The motor needs its outer body, which also has to return the magnet's flux. Inside stands a two-pole neodymium magnet, 16.4 mm across and 20 mm long. A copper winding of 19.54 mm turns round it at up to 8,000 rpm and must not touch.

Datum: the body's front edge.
- Front: a plastic end flange will be moulded onto this part, and must neither turn nor pull off.
- Rear, at 40.6 mm: a plastic cover with a 20.16 mm skirt, 6.3 mm deep. Its skirt has two opposite grooves, 82° off the pole line (clockwise from the nose, seen from the rear), 2.6 mm wide and 0.33 mm deep, whose round ends are centred 4 mm in from the rear. A 90° nose, 0.65 mm high, must fix the cover's angle on the magnet's pole line.

Stay within 26 mm outside. Torque to hold is 0.05 N m. The machine is dry and indoors. Quantity: 20,000 a year.

Low-carbon steel carries flux well, and strip wastes little: turning this tube from bar would cut away some 65% of it. At 20,000 a year a die pays, and it blanks every notch while the metal is flat. The 2.5 mm galvanised strip is then curled round a mandrel.

Two sets of lobes, wider at the head than at the neck, lock the seam without a weld. The curled strip springs open until their flanks bite, and there is a 0.1 mm gap round them. Flanks that lean only 3.9° would let the seam open by 0.1 / sin 3.9° = 1.5 mm. Even if that gap were coined shut, each 0.01 mm left in it would open the seam by 0.15 mm. So the flanks lean 30°, and bite after 0.1 / sin 30° = 0.2 mm. This adds 0.2 / π = 0.06 mm to the diameter before the bore is machined. It also lets the cover's nose stray 0.1 mm further to either side, or 0.5°, which is too little to cost torque. The seam lies on the pole line.

The bore is machined to 20.2 mm after curling. It leaves 0.33 mm to the winding and locates the cover. With 25 mm outside, the wall is 2.4 mm. The magnet should put some 0.74 T on the bore at its poles. If that flux stayed beside the magnet, the wall would have to carry 0.74 × 10.1 / 2.4 = 3.1 T, more than steel takes. It spreads along the tube, to a mean of 1.5 T over all 40.6 mm, but beside the magnet the wall will run near 2 T, close to saturation, and some flux will leak out. This is an estimate: torque and stray field are to be measured. If the torque falls short, the 26 mm limit leaves room for up to 0.5 mm more wall.

Six dovetail notches in the front edge, 6.7 mm wide at the mouth and 8.0 mm at the root, measured straight across the outside, and 2 mm deep, hold the moulded flange both ways. A V-notch at the seam's rear end takes the cover's nose. Finally, two dimples are staked 4 mm from the rear, and their 0.3 mm pegs fill the groove ends.

CAD program (CadQuery, mm):

```python
"""Motor housing. Two stakes, opposite each other, are driven into grooves of the brush cover until they fill their ends."""

import math

import cadquery as cq

LEAD_IN = 0.3
MOTOR_D, MOTOR_L, MOTOR_RIM = 25, 43.1, 2.5
KEYS, KEY_MOUTH, KEY_ROOT, KEY_DEPTH = 6, 7, 8.4, 2
SEAM_CLOCK, SEAM_GAP, SEAM_NICK = 100, 0.1, 0.7
LOCKS_AT = (13, 30)  # from the housing's front edge
LOCK = ((6.2, 0, 1.5), (4.7, -2.5, 1.1), (1.5, -2.5, 1.1), (4.4, 2.5, 1.2))  # half a lock: along, across, corner radius; its flank leans 30 degrees, and bites when the seam has opened by 0.2
STAKE_CLOCK, STAKE_FROM_REAR, STAKE_D, STAKE_DEPTH = 18, 4, 3, 0.5
HOUSING_BORE = 20.2
STAKE_PEG_D, STAKE_PEG = 2.6, 0.3
HOUSING_L = MOTOR_L - MOTOR_RIM


def radial(outline):
    """An outline (across, along z) on the housing at +x, carried toward the axis through the wall."""
    levels = (0.45 * HOUSING_BORE, 0.52 * MOTOR_D)
    face = cq.Face.makeFromWires(outline)
    sections = [
        face.transformGeometry(cq.Matrix([[0, 0, 1, x], [2 * x / MOTOR_D, 0, 0, 0], [0, 1, 0, 0]])).outerWire()
        for x in levels
    ]
    return cq.Solid.makeLoft(sections, True)


def dovetail():
    """A notch in the housing for a key of the motor flange."""
    flare = (KEY_ROOT - KEY_MOUTH) / 2 / KEY_DEPTH
    corners = [(KEY_MOUTH / 2 - flare, -1), (KEY_ROOT / 2, KEY_DEPTH)]
    return radial(cq.Workplane().polyline(corners + [(-u, z) for u, z in corners[::-1]]).close().val())


def seam_line():
    """The middle of the housing's lock seam, in x across and y along it."""
    corners = [(u, at + way * z, r) for at in LOCKS_AT for way in (-1, 1) for z, u, r in LOCK[::-way]]
    points = [cq.Vector(0, 0), *[cq.Vector(u, z) for u, z, _ in corners], cq.Vector(0, HOUSING_L + 1)]
    seam = cq.Workplane().moveTo(0, 0)
    for before, corner, after, (_, _, r) in zip(points, points[1:], points[2:], corners):
        back, ahead = (before - corner).normalized(), (after - corner).normalized()
        half = back.getAngle(ahead) / 2
        start = corner + back * (r / math.tan(half))
        middle = corner + (back + ahead).normalized() * (r / math.sin(half) - r)
        end = corner + ahead * (r / math.tan(half))
        seam = seam.lineTo(start.x, start.y).threePointArc((middle.x, middle.y), (end.x, end.y))
    return seam.lineTo(0, HOUSING_L + 1).wire()


def seam_outline():
    return seam_line().offset2D(SEAM_GAP / 2).val()


def nick():
    """The notch at the rear end of the seam; z = 0 lies in the motor's rear face."""
    return radial(cq.Workplane().polyline([(0, -SEAM_NICK), (SEAM_NICK + 1, 1), (-SEAM_NICK - 1, 1)]).close().val())


def make_rolled_housing():
    """The housing, curled and bored, before it is staked. Its seam lies at +x."""
    key, seam, notch = dovetail(), radial(seam_outline()), nick()
    keys = cq.Workplane().polarArray(0, 0, 360, KEYS).eachpoint(lambda loc: key.moved(loc), True)
    return (
        cq.Workplane()
        .circle(MOTOR_D / 2)
        .circle(HOUSING_BORE / 2)
        .extrude(HOUSING_L)
        .rotate((0, 0, 0), (0, 0, 1), 150)
        .faces(">Z")
        .edges(cq.selectors.RadiusNthSelector(0))
        .chamfer(LEAD_IN)
        .cut(keys)
        .cut(seam)
        .cut(notch.translate(cq.Vector(0, 0, HOUSING_L)))
    )


ball = (STAKE_D**2 / 4 + STAKE_DEPTH**2) / (2 * STAKE_DEPTH)
rolled = make_rolled_housing()
stakes = cq.Workplane(origin=(0, 0, HOUSING_L - STAKE_FROM_REAR))
dents = stakes.polarArray(MOTOR_D / 2 - STAKE_DEPTH + ball, STAKE_CLOCK - SEAM_CLOCK, 360, 2).sphere(ball, combine=False)
peg = cq.Solid.makeCylinder(STAKE_PEG_D / 2, 2 * STAKE_PEG, cq.Vector(0, 0, 0), cq.Vector(1, 0, 0))
pegs = stakes.polarArray(HOUSING_BORE / 2 - STAKE_PEG, STAKE_CLOCK - SEAM_CLOCK, 360, 2).eachpoint(lambda loc: peg.moved(loc), True)

result = rolled.cut(dents).union(pegs)
```
